Our transformer's tap changer hangs from the cover on this part, which also holds its contacts. Heights are from the cover's top, on the tap axis.
- Cover: 6 mm thick; hole 42.6 mm with flats 38.6 mm apart, facing 0° and 180°. Under it, a rubber ring 52 × 43 × 4 mm, squeezed to 3.
- Clamping nut: M36 × 1.5, top at 25. On it lies an index plate, slotted underneath along 90°, 14.3 wide and 4.5 deep, with two 2.9 mm screws at radius 13 in the slot.
- Spindle: 12 mm, inserted from below, O-rings at 0 and 12. Its 18.5 mm clip rests at 24.
- Contacts: 18 M5 studs at radius 50, shoulders at -58, in sixes 16° apart, centred on 90°, 210° and 330°.
- A 24 mm rotor hub turns below -18.

Contacts carry 10 kV; the cover is earthed. A spanner may twist the plate with 20 N·m. Oil: 100 °C, no trapped air. Stay within radius 80. 600 yearly.

It must insulate 10 kV and stay stiff in hot oil, so I mould it in BMC, a glass-filled thermoset. Split jaws form the neck's thread.

The shape is a bell with walls just over 5 mm thick. It carries a 120 mm contact flange, 8 mm thick, whose top is 44 mm below the cover's underside. Between neighbouring phases' contact holes 29 mm of flange is left. Two 5 mm holes just under the bell's roof let the air out.

A 3 mm deep recess holds the rubber ring. Its rim meets the cover, which sets the squeeze.

Torque leaves through solid shapes. Two dogs on the neck, 14 mm wide, fit the plate's slot: 20,000 / (2 × 12.5) = 800 N each, or 800 / 80 = 10 MPa in shear. A spigot with flats 38 mm apart passes it to the cover. The plate's screws, in pilot holes in the dogs, only hold it down. The dogs are 20 mm apart, so the clip fits between them.

The spindle's bore is reamed to 12 mm, with a cone below that leads the O-rings in.

The model, in FreeCAD:

```python
"""Tap base."""

import FreeCAD as App
import Part
from FreeCAD import Vector
from math import cos, radians, sin, tan

COVER_T = 6
THIN_SET = 3
TAP_PHASE_ANGLES = (210, 90, 330)
TAP_STEP, TAP_CONTACTS = 16, 6
DRAFT = 1
NECK_THREAD, NECK_TOP, NECK_END = 36, 24, -18
SPIGOT_D = 42
SPIGOT_FLAT = 19
SPIGOT_TOP = -1
DOG_W = 14
DOG_H = 5
DOG_GAP = 20
DOG_D = 33
TAP_RECESS_D = 56
BELL_TOP_D, BELL_MOUTH_D, BELL_WALL, BELL_VENT_D, BELL_VENT_Z = 63, 76, 5, 5, -21
TAP_FLANGE_D, TAP_FLANGE_Z, TAP_FLANGE_T = 120, -58, 8
CONTACT_R = 50
CONTACT_HOLE = 5.1
TAPPING_PILOT = 2.3
TAPPING_DEPTH = 12
SPINDLE_D = 12
INDEX_SCREW_R = 13
FINE_PITCH = 1.5
LEAD_IN = {0.8: 0.6, 1.5: 1.1, 1.75: 1.3, 2: 1.5}
CONTACT_ANGLES = [a + (k - (TAP_CONTACTS - 1) / 2) * TAP_STEP for a in TAP_PHASE_ANGLES for k in range(TAP_CONTACTS)]


def polar(r, angle):
    return r * cos(radians(angle)), r * sin(radians(angle))


def outline(*corners):
    """A closed outline through (u, v), or (u, v, radius) where the corner is rounded."""
    points = [Vector(corner[0], 0, corner[1]) for corner in corners]
    spans = []
    for i, corner in enumerate(corners):
        p = points[i]
        if len(corner) == 2:
            spans.append((p,))
            continue
        radius = corner[2]
        back = (points[i - 1] - p).normalize()
        ahead = (points[(i + 1) % len(points)] - p).normalize()
        half = back.getAngle(ahead) / 2
        middle = p + (back + ahead).normalize() * (radius / sin(half) - radius)
        spans.append((p + back * (radius / tan(half)), middle, p + ahead * (radius / tan(half))))
    edges = []
    for span, following in zip(spans, spans[1:] + spans[:1]):
        if len(span) == 3:
            edges.append(Part.Arc(*span).toShape())
        edges.append(Part.LineSegment(span[-1], following[0]).toShape())
    return Part.Face(Part.Wire(edges))


def barrel(d, z0, z1):
    """A round length on the z axis."""
    return Part.makeCylinder(d / 2, z1 - z0, Vector(0, 0, z0))


def drafted_round(d, z0, z1):
    """A round length on the z axis that narrows upwards by the draft."""
    return Part.makeCone(d / 2, d / 2 - (z1 - z0) * tan(radians(DRAFT)), z1 - z0, Vector(0, 0, z0))


def drafted_slab(width, z0, z1, draft=DRAFT):
    """A long slab along y whose two flats lean inwards by the draft."""
    low = width / 2
    high = low - (z1 - z0) * tan(radians(draft))
    y = -SPIGOT_D
    profile = Part.makePolygon([Vector(-low, y, z0), Vector(low, y, z0), Vector(high, y, z1),
                                Vector(-high, y, z1), Vector(-low, y, z0)])
    return Part.Face(profile).extrude(Vector(0, 2 * SPIGOT_D, 0))


def spigot(z0, z1):
    """Round with two flats, which keep the tap changer from turning in the cover."""
    return drafted_round(SPIGOT_D, z0, z1).common(drafted_slab(2 * SPIGOT_FLAT, z0, z1))


def index_dogs():
    """Two dogs on the neck key the index plate, so that its screws take no torque."""
    z0, z1 = NECK_TOP, NECK_TOP + DOG_H
    gap = drafted_slab(DOG_GAP, z0, z1, -DRAFT).rotated(Vector(0, 0, 0), Vector(0, 0, 1), 90)
    return drafted_round(DOG_D, z0, z1).common(drafted_slab(DOG_W, z0, z1)).cut(gap)


def tap_base_moulding():
    """A bell that hangs by its threaded neck and carries the fixed contacts on its flange; the rim round its gasket meets the cover."""
    shoulder, flange_top = -COVER_T - THIN_SET, TAP_FLANGE_Z + TAP_FLANGE_T
    lead_in = LEAD_IN[FINE_PITCH]
    profile = outline((0, NECK_END), (BELL_TOP_D / 2 - BELL_WALL + 1, NECK_END, 2), (BELL_MOUTH_D / 2 - BELL_WALL + 1, TAP_FLANGE_Z, 2),
                      (TAP_FLANGE_D / 2, TAP_FLANGE_Z), (TAP_FLANGE_D / 2 - 0.5, flange_top, 1), (BELL_MOUTH_D / 2, flange_top, 2),
                      (BELL_TOP_D / 2, -COVER_T, 1), (TAP_RECESS_D / 2 + 0.2, -COVER_T), (TAP_RECESS_D / 2, shoulder, 0.5),
                      (NECK_THREAD / 2, shoulder), (NECK_THREAD / 2, NECK_TOP - lead_in),
                      (NECK_THREAD / 2 - lead_in, NECK_TOP), (0, NECK_TOP))
    base = profile.revolve(Vector(0, 0, 0), Vector(0, 0, 1), 360)
    base = base.fuse(spigot(shoulder, SPIGOT_TOP)).removeSplitter()
    base = base.fuse(index_dogs()).removeSplitter()
    cuts = [Part.makeCone(CONTACT_HOLE / 2, CONTACT_HOLE / 2 + TAP_FLANGE_T * tan(radians(DRAFT)), TAP_FLANGE_T,
                          Vector(*polar(CONTACT_R, a), TAP_FLANGE_Z)) for a in CONTACT_ANGLES]
    # leads the O-rings in
    cuts.append(Part.makeCone(SPINDLE_D / 2 + 1, SPINDLE_D / 2 - 1, 2 / tan(radians(20)), Vector(0, 0, NECK_END)))
    return base.cut(cuts)


base = tap_base_moulding()
base = base.cut(barrel(SPINDLE_D, NECK_END, NECK_TOP))
base = base.cut(Part.makeCylinder(BELL_VENT_D / 2, BELL_MOUTH_D, Vector(-BELL_MOUTH_D / 2, 0, BELL_VENT_Z),
                                  Vector(1, 0, 0)))  # lets the air out of the bell
for angle in (90, 270):
    pilot = barrel(TAPPING_PILOT, NECK_TOP + DOG_H - TAPPING_DEPTH, NECK_TOP + DOG_H)
    base = base.cut(pilot.translated(Vector(*polar(INDEX_SCREW_R, angle), 0)))

result = base.removeSplitter()
Part.show(result)
```
